This piece fixes the elbow's axle under the upper-arm socket of a prosthetic arm and stops the joint at both ends. Datum: the centre of the elbow axis; X forward, Y along the axle, Z up the arm.

The axle is 11.9 mm across and reaches Y ±21, with 8 mm flats beyond Y ±14.9. Under each end a 6 mm square bar, 25 mm long, pulls it up with M3 screws at X ±9, Y ±18.

The socket's floor rests at Z 33. Its M4 screws come down at (-19, ±6.5), (6, ±18) and (0, 0); the last holds the socket's liner. A 7.5 mm lead hole at (-17.7, 17.7) stays open.

Between the axle's ends turns a gear case of 26 mm radius, 28.8 mm wide over its screws. With the arm straight, its tail arrives level at Z 14.5, behind X -24.5. At 135° of bend a cross bar arrives, its face sloping at 47°, 3.5 mm above the axis, from 38 mm out along it. Either stop may see 18 N m. Fifty a year.

Stops and axle seats must keep their places under 18 N m, so the yoke is milled from aluminium 6061 and anodised.

A 6 mm plate lies under the socket's floor. Its underside at Z 27 clears the turning case by 1 mm. Two 6 mm ears, 30 mm apart, come down outside the case. Each has a notch 11.95 mm wide that seats the axle's upper flat. The ears end 0.3 mm short of the clamp bars, so the screws squeeze the axle and not the ears.

At the back a toe 4 mm thick comes down to Z 14.5. It takes 18 N m / 26.5 mm = 680 N. At the front the plate's nose is bevelled at 47°, so it lands flat on the bar: 18 N m / 39.2 mm = 460 N over 2.4 by 23 mm, about 8 MPa.

The plan is a cross. Its inner corners have a 5.2 mm radius, which suits a cutter and passes round the lead hole.

The part in OpenSCAD (millimetres):

```openscad
/* Yoke. */

$fn = 96;
eps = 0.01;

ELBOW_TRAVEL = 135;
GAP = 0.3;  // between each ear and its clamp bar
RUN = 0.05;
LEAD_IN = 0.4;  // at the mouth of a seat
LEAD_HOLE = [-17.7, 17.7];
GEAR_TILT = 2;  // the gear case and its cross bar sit tilted up by this angle in the forearm, which adds to the bend
YOKE_T = 6;
YOKE_W = 25;
YOKE_INSIDE = 30;
YOKE_UNDER = 27;
YOKE_TOP = 33;
TOE_X = [-28.5, -24.5];
TOE_Z = 14.5;  // the gear case's tail meets the toe squarely when the arm is straight
YOKE_NOSE_X = 25;
FULL_BEND = ELBOW_TRAVEL - 90 + GEAR_TILT;  // the yoke's nose is bevelled at this angle, and lands flat on the motor bracket's cross bar
YOKE_SCREWS = [for (p = [[-19, 6.5], [6, 18]], side = [-1, 1]) [p[0], side * p[1]]];
YOKE_HOLES = concat(YOKE_SCREWS, [[0, 0]]);  // the liner's screw is in the middle
YOKE_TAP = 9;
CLAMP_SCREW_X = 9;
CLAMP_TAP = 12;
AXLE_D = 11.9;
AXLE_AF = 8;
AXLE_L = YOKE_INSIDE + 2 * YOKE_T;
EAR_END = GAP - AXLE_AF / 2;  // each clamp squeezes the axle's flats and stays clear of its ear
CASE_R = 26;
BRACKET_TOP = 3.5;
BRACKET_END = 38;
BAR_W = 8;
FAR = 300;

function both(width) = [-width / 2, width / 2];

// A point of the elbow gear, as the socket sees it at the full bend.
function flexed(x, z) = [
    x * cos(FULL_BEND) - z * sin(FULL_BEND),
    x * sin(FULL_BEND) + z * cos(FULL_BEND)
];

CLAMP_SCREWS = [for (y = both(YOKE_INSIDE + YOKE_T), x = both(2 * CLAMP_SCREW_X)) [x, y]];
NOSE_BEVEL = [for (x = [CASE_R, BRACKET_END + BAR_W]) flexed(x, BRACKET_TOP)];

// A box between two values on each axis.
module block(x, y, z) {
    translate([x[0], y[0], z[0]])
        cube([x[1] - x[0], y[1] - y[0], z[1] - z[0]]);
}

// A blind hole that ends in the drill's point, going up from the origin.
module drilled(d, depth) {
    rotate_extrude()
        polygon([[0, -eps], [d / 2, -eps], [d / 2, depth], [0, depth + 0.3 * d]]);
}

// Extrudes a side view (x, z) across the whole width.
module across() {
    rotate([90, 0, 0])
        linear_extrude(FAR, center = true)
            children();
}

module yoke_plan() {
    ear = YOKE_W / 2;
    corner = YOKE_W / 2 - LEAD_HOLE[0] - YOKE_W;
    // outer corners
    offset(r = 1) offset(delta = -1)
        // inner corners
        offset(r = -corner) offset(delta = corner)
            union() {
                translate([TOE_X[0], -ear])
                    square([YOKE_NOSE_X - TOE_X[0], YOKE_W]);
                square([YOKE_W, AXLE_L], center = true);
            }
}

notch = (AXLE_D + RUN) / 2;
below = EAR_END - eps;

module yoke() {
    difference() {
        translate([0, 0, EAR_END])
            linear_extrude(YOKE_TOP - EAR_END)
                yoke_plan();

        // between the ears
        block([-YOKE_W / 2 - eps, YOKE_W / 2 + eps], both(YOKE_INSIDE), [below, YOKE_UNDER]);
        // under the plate, behind and in front of the ears
        for (x = [[TOE_X[1], -YOKE_W / 2], [YOKE_W / 2, FAR]])
            block(x, both(FAR), [below, YOKE_UNDER]);

        // nose bevel
        across()
            polygon([
                NOSE_BEVEL[0],
                NOSE_BEVEL[1],
                [NOSE_BEVEL[1][0], below],
                [NOSE_BEVEL[0][0], below]
            ]);

        // under the toe
        block([-FAR, TOE_X[1] + eps], both(FAR), [below, TOE_Z]);

        // axle seats
        across()
            polygon([
                [notch + LEAD_IN, below],
                [notch + LEAD_IN, EAR_END],
                [notch, EAR_END + LEAD_IN],
                [notch, AXLE_AF / 2],
                [-notch, AXLE_AF / 2],
                [-notch, EAR_END + LEAD_IN],
                [-notch - LEAD_IN, EAR_END],
                [-notch - LEAD_IN, below]
            ]);

        for (p = CLAMP_SCREWS)
            translate([p[0], p[1], EAR_END])
                drilled(3, CLAMP_TAP);  // M3
        for (p = YOKE_HOLES)
            translate([p[0], p[1], YOKE_TOP])
                rotate([180, 0, 0])
                    drilled(4, YOKE_TAP);  // M4
    }
}

yoke();
```
